Inside a robot vacuum, this part carries the fan motor, closes the back of the fan housing and stands the unit on the base. Datum: fan axis at the motor's front face; y up, z toward the air inlet, mm.

The motor is 24.4 across, with a 6.4 boss 1.6 high and two M3 holes at x ±8.5. The fan housing is a 1.5 walled scroll: inner radius 33.5 about y 2 on the +x side, 29.5 about y -2 on the other, and a straight outlet from y 18 to 35.5 ending at x -33. It takes 2.2 screws at (23.3, 29.7), (32.8, -13.3) and (-31.7, -7.6), and must sit true to the impeller.

The base offers two screw bosses at x ±24, z -8, tops at y -29. Two fixed ribs at x ±5.4 back the part above y 35. A seal pushes the fan rearward along its axis with up to 20 N. Volume: 100,000 a year.

A flat ABS moulding does all three jobs and needs no slide. The plate is 1.6 mm thick, as deep as the motor's boss, and follows the scroll's outline. A 6.5 mm hole centres the boss.

Four small pegs fit inside the scroll's wall and centre it, so its screws only have to clamp.

The 20 N push acts 29 mm above the feet and would lean the fan back. The plate therefore reaches up to y 37, where the fixed ribs stop it. They take about 20 x 29 / 65 = 9 N, and the feet take the rest.

The feet point rearward on either side of the motor, 12 mm wide and 13 mm long. Two gussets each stiffen the corner, which would otherwise be a bare 2 mm bend. Their screw slots are open at the rear, so the core forms them in the direction of draw. A 62 mm wide skirt spreads the feet's load into the plate.

CAD program (FreeCAD, mm):

```python
"""Fan plate."""

import math
import FreeCAD as App
import Part
from FreeCAD import Vector

WALL = 1.5
FINE_DRAFT = 0.6  # ribs, bosses and bores
RIB_T = 1.2
LEAD_IN = 0.3
EAR_D = 7.6
CLEAR_D = 2.4
FAN_PLATE_T = 1.6
SCROLL_RS = (29.5, 33.5)
SCROLL_OFFSET = 2
MOUTH_X = -33
MOUTH_Y = 18
FOOT_X, FOOT_Y, FOOT_W, FOOT_L, FOOT_T, FOOT_SCREW = 24, -29, 12, 13, 2, 8
FAN_BOSS = 6.4
FAN_SCREW_X = 8.5
FAN_SCREW_D = 3


def tan(degrees):
    return math.tan(math.radians(degrees))


def polar(r, degrees, x=0, y=0):
    return x + r * math.cos(math.radians(degrees)), y + r * math.sin(math.radians(degrees))


SCROLL_SCREWS = [polar(SCROLL_RS[1] + 2.7, a, y=SCROLL_OFFSET) for a in (50, -25)] + [polar(SCROLL_RS[0] + 2.7, 190, y=-SCROLL_OFFSET)]


def peg(d, z0, z1, draft=0, at=(0, 0)):
    """A round boss or hole."""
    base = Vector(at[0], at[1], z0)
    if draft:
        return Part.makeCone(d / 2, d / 2 - (z1 - z0) * tan(draft), z1 - z0, base)
    return Part.makeCylinder(d / 2, z1 - z0, base)


def bore(d, z0, z1):
    """A hole with a lead-in at z0."""
    return peg(d, z0, z1).fuse(peg(d + 2 * LEAD_IN, z0, z0 + 2 * LEAD_IN, 45))


def rectangle(x, y, length, width, z):
    """A rectangular wire with its low corner at x, y."""
    return Part.makePolygon([
        Vector(x, y, z),
        Vector(x + length, y, z),
        Vector(x + length, y + width, z),
        Vector(x, y + width, z),
        Vector(x, y, z),
    ])


def block(length, width, z0, z1, draft, at):
    """A rectangular pad or pocket, narrowing from z0 to z1."""
    x, y = at
    inset = abs(z1 - z0) * tan(draft)
    start = rectangle(x - length / 2, y - width / 2, length, width, z0)
    end = rectangle(x - length / 2 + inset, y - width / 2 + inset, length - 2 * inset, width - 2 * inset, z1)
    return Part.makeLoft([start, end], True, True)


def scroll_outline(grow, mouth):
    """Two half circles and a straight outlet."""
    small, large = SCROLL_RS[0] + grow, SCROLL_RS[1] + grow
    low, high, sill = -SCROLL_OFFSET - small, SCROLL_OFFSET + large, MOUTH_Y - grow
    tongue = Vector(-math.sqrt(small**2 - (sill + SCROLL_OFFSET) ** 2), sill, 0)
    arcs = [
        Part.Arc(tongue, Vector(-small, -SCROLL_OFFSET, 0), Vector(0, low, 0)).toShape(),
        Part.Arc(Vector(0, low, 0), Vector(large, SCROLL_OFFSET, 0), Vector(0, high, 0)).toShape(),
    ]
    outlet = Part.makePolygon([Vector(0, high, 0), Vector(mouth, high, 0), Vector(mouth, sill, 0), tongue])
    return Part.Face(Part.Wire(arcs + outlet.Edges))


skirt = FOOT_X + FOOT_W / 2 + 1
plate = scroll_outline(WALL, MOUTH_X).extrude(Vector(0, 0, FAN_PLATE_T))
pad = Part.makeBox(2 * skirt, 20, FAN_PLATE_T, Vector(-skirt, FOOT_Y - 1, 0))
pad = pad.makeFillet(2, [e for e in pad.Edges if e.BoundBox.ZLength > FAN_PLATE_T / 2])

solids = [pad]
holes = []
for at in SCROLL_SCREWS:
    solids.append(peg(EAR_D, 0, FAN_PLATE_T, at=at))
    holes.append(peg(CLEAR_D, 0, FAN_PLATE_T, at=at))
for r, y, angle in ((SCROLL_RS[1], SCROLL_OFFSET, 15), (SCROLL_RS[1], SCROLL_OFFSET, -65), (SCROLL_RS[0], -SCROLL_OFFSET, 215), (SCROLL_RS[1], SCROLL_OFFSET, 85)):
    # pegs that centre the scroll
    solids.append(peg(2, FAN_PLATE_T, FAN_PLATE_T + 1.5, 8, polar(r - 1.1, angle, y=y)))
for side in (1, -1):
    foot = (side * FOOT_X, FOOT_Y + FOOT_T / 2)
    solids.append(block(FOOT_W, FOOT_T + 0.17, 0, -FOOT_L, FINE_DRAFT, foot))
    holes.append(block(CLEAR_D + 0.2, FOOT_T + 1, -FOOT_L, CLEAR_D / 2 - FOOT_SCREW, FINE_DRAFT, foot))
    for edge in (1, -1):
        x = side * FOOT_X + edge * (FOOT_W / 2 - 1.2)
        root = rectangle(x - WALL / 2, FOOT_Y + 1, WALL, 11, 0)
        tip = rectangle(x - RIB_T / 2, FOOT_Y + 1, RIB_T, 1, 1 - FOOT_L)
        solids.append(Part.makeLoft([root, tip], True, True))  # gusset
holes.append(bore(FAN_BOSS + 0.1, 0, FAN_PLATE_T))
for x in (-FAN_SCREW_X, FAN_SCREW_X):
    holes.append(peg(FAN_SCREW_D + 0.3, 0, FAN_PLATE_T, at=(x, 0)))

result = plate.multiFuse(solids).removeSplitter().cut(holes).removeSplitter()
Part.show(result)
```
